Behind the tool bearing of a robot's wrist sits a gear whose tooth roots measure 69.5 mm across and whose tips measure 74 mm. The bearing's inner ring has a 70 mm bore and a shoulder of about 75 mm, so the gear alone would touch it only with its tooth tips. A piece is needed between them, filling 174 to 178 mm from the wrist centre.

It centres on a 53.99 mm pilot. Six M4 screws at 6 kN each, on a 62 mm circle from 20°, clamp the stack through it, and a 3 mm pin at 50° passes too. The fixed-axis pinion that drives the gear ends at 174 mm and reaches in to 35 mm from the axis. It runs in grease. Quantity: 400 a year.

The bearing's inner ring needs an unbroken, flat shoulder, because tooth tips would load it at 72 separate places. A plain turned ring, 4 mm thick, provides one.

It is 75 mm across over its whole 4 mm, as wide as the inner ring's shoulder. At that size it would rub on the end of the pinion, so the pinion's designer is asked to cut the pinion back by 1 mm, to end at 173 mm. The ring then clears it by 1 mm, and the half of the gear next to the ring meshes over 9 mm of its 10 mm. The pinion is not cut back yet, and until it is, this ring must not be made.

The six screws press with 36 kN on about 430 mm² of shoulder, or some 84 MPa. Bar of 42CrMo4, bought already tempered, takes that pressure without any heat treatment after machining. The 54 mm bore centres on the pilot. Six 4.5 mm holes and one reamed 3 mm hole match the gear's pattern.

With its first millimetre turned down to 69 mm, the ring would pass inside the teeth of the pinion as it is now, but it would be too weak in bending. The bearing presses on it outside 35.3 mm radius, and the gear would carry it only inside 34.2 mm. With the load even over the shoulder the lever would be 2.1 mm, which makes 36 kN × 2.1 mm / 2π = 12 N m in the ring. Across a screw hole, where the section modulus would be 11 mm³, that is some 1,100 MPa, and the bar yields at about 650 MPa. The ring would dish, and the shoulder would not stay flat. At its full width the ring rests on the gear's teeth too, right behind the shoulder, at about 240 MPa. The lever is then 0.33 mm, which makes 1.9 N m, and on the full section's 16 mm³ that is some 120 MPa.

The part in OpenSCAD (millimetres):

```openscad
// A6 backing ring. A solid shoulder for the flange bearing's inner ring.

$fn = 96;

BEARING_PROUD = 2;  // a crossed roller bearing stands out of its seat and centres its cap
CLEARANCE = 4.5;  // M4, ISO 273
HOSE_BORE = 50;
HEAD_RING_END = 184;
A6_SPLIT_GEAR_END = 174;
SPLIT_DOWEL = 3;
SPLIT_DOWEL_ANGLE = 50;
A6_BEARING_WIDTH = 8;
A6_FRONT_SEAL_BORE = 75;
TOOL_CIRCLE = 62;
TOOL_COUNT = 6;
FLANGE_SCREW_ANGLE = 20;

A6_PILOT = HOSE_BORE + 4;
A6_BEARING_END = HEAD_RING_END + BEARING_PROUD;
A6_BEARING_X = A6_BEARING_END - A6_BEARING_WIDTH;
LEAD_IN = 0.3;
WIDTH = A6_BEARING_X - A6_SPLIT_GEAR_END;
eps = 0.01;

// A ring with a lead-in on every edge
module ring(outside, bore, width, lead) {
    R = outside / 2;
    r = bore / 2;
    rotate_extrude()
        polygon([
            [r + lead, 0], [R - lead, 0],
            [R, lead], [R, width - lead],
            [R - lead, width], [r + lead, width],
            [r, width - lead], [r, lead]
        ]);
}

module hole(d, angle) {
    rotate([0, 0, angle])
        translate([TOOL_CIRCLE / 2, 0, -eps])
            cylinder(d = d, h = WIDTH + 2 * eps);
}

translate([0, 0, A6_SPLIT_GEAR_END])
    difference() {
        // At full width the gear's teeth back the shoulder; the pinion must be cut back to end 1 mm short of the ring
        ring(A6_FRONT_SEAL_BORE, A6_PILOT, WIDTH, LEAD_IN);

        for (k = [0 : TOOL_COUNT - 1])
            hole(CLEARANCE, FLANGE_SCREW_ANGLE + 360 * k / TOOL_COUNT);

        hole(SPLIT_DOWEL, SPLIT_DOWEL_ANGLE);
    }
```
